A rover's computer and small units ride on rubber mounts inside a box, and go in and out as one group. This piece carries them. Datum: the box's middle, X forward, Y left, in mm.

- Mounts, 15 high, M6 thread: X −90 and 100, Y ±235.
- The group passes an opening of 250 × 600.
- Units stand on top, with M4 threads in their undersides. Computer: 88, 203 and −18, 47. Switch: −52, 188 and −84, 112. Stop receiver: 88, −167 and 22, −203. Navigation unit: −27, −172 and −73, −198.
- A circuit board stands on six press-in pillars with 4.2 shanks: X −35, 15, 85, Y −125 and −45.
- A floor socket at −90, 0 rises 40, with a nut 35 across corners.
- Units weigh 2.2 kg; shocks 3 g. Four a year.

The units need a common floor that lifts out whole. A flat 3 mm plate of 5052 does that, laser cut with all its holes, so every unit lands in place without marking out.

It measures 220 × 500 mm and passes the 250 × 600 mm opening with at least 10 mm to spare on each long side. Its centre is 5 mm forward of the box's, midway between the mounts.

The floor socket is taller than the mounts, so the plate is notched round it from the rear edge. The notch ends in a 25 mm radius, which clears the nut and leaves room for the leads.

At 3 g, even with all 65 N of the units at mid-span, the plate sags about 5 mm over the 470 mm between mounts. The mounts leave 15 mm beneath it.

The units' screws enter from below through 4.5 mm holes, which is easy while the plate is on the bench.

The model, in build123d:

```python
"""Electronics plate. Stands on four rubber mounts, notched round the floor's socket"""

from build123d import *

HYBRID_M = 25
MOUNTS = [(x, y) for x in (-90, 100) for y in (-235, 235)]
DUCT_AT = (-90, 0)
PANEL, PANEL_X = (220, 500, 3), 5
UNITS = {  # on the electronics plate: x, y, length, width, height
    "Computer": (35, 125, 130, 180, 55),
    "Ethernet switch": (-68, 150, 56, 100, 28),
    "Stop receiver": (55, -185, 90, 60, 30),
    "Navigation unit": (-50, -185, 70, 50, 25),
}
BOARD_AT = (25, -85)
BOARD_HOLES = [(x, y) for x in (-60, -10, 60) for y in (-40, 40)]
CLEAR = {3: 3.4, 4: 4.5, 5: 5.5, 6: 6.6, 8: 9, 10: 11, 12: 12.5, 16: 16.5}
DOWN = (Align.CENTER, Align.CENTER, Align.MAX)


def drill(plane, spots, d, depth):
    """Holes that start on the plane and go against its normal."""
    with Locations(*[plane.location * Pos(*spot) for spot in spots]):
        Cylinder(d / 2, depth, align=DOWN, mode=Mode.SUBTRACT)


def level(z):
    return Plane.XY.offset(z)


def unit_screws(name):
    """Two threads in the underside of a unit, corner to corner."""
    _, _, length, width, _ = UNITS[name]
    return [(k * (length / 2 - 12), k * (width / 2 - 12)) for k in (-1, 1)]


top = level(PANEL[2])
with BuildPart() as part:
    with BuildSketch():
        with Locations((PANEL_X, 0)):
            RectangleRounded(*PANEL[:2], 6)
        with Locations((DUCT_AT[0] - 30, DUCT_AT[1])):
            SlotCenterToCenter(60, 2 * HYBRID_M, mode=Mode.SUBTRACT)
    extrude(amount=PANEL[2])
    drill(top, MOUNTS, CLEAR[6], PANEL[2])
    drill(top, [(x + dx, y + dy) for name, (x, y, *_) in UNITS.items() for dx, dy in unit_screws(name)], CLEAR[4], PANEL[2])
    drill(top, [(BOARD_AT[0] + x, BOARD_AT[1] + y) for x, y in BOARD_HOLES], 4.2, PANEL[2])

result = part.part
```
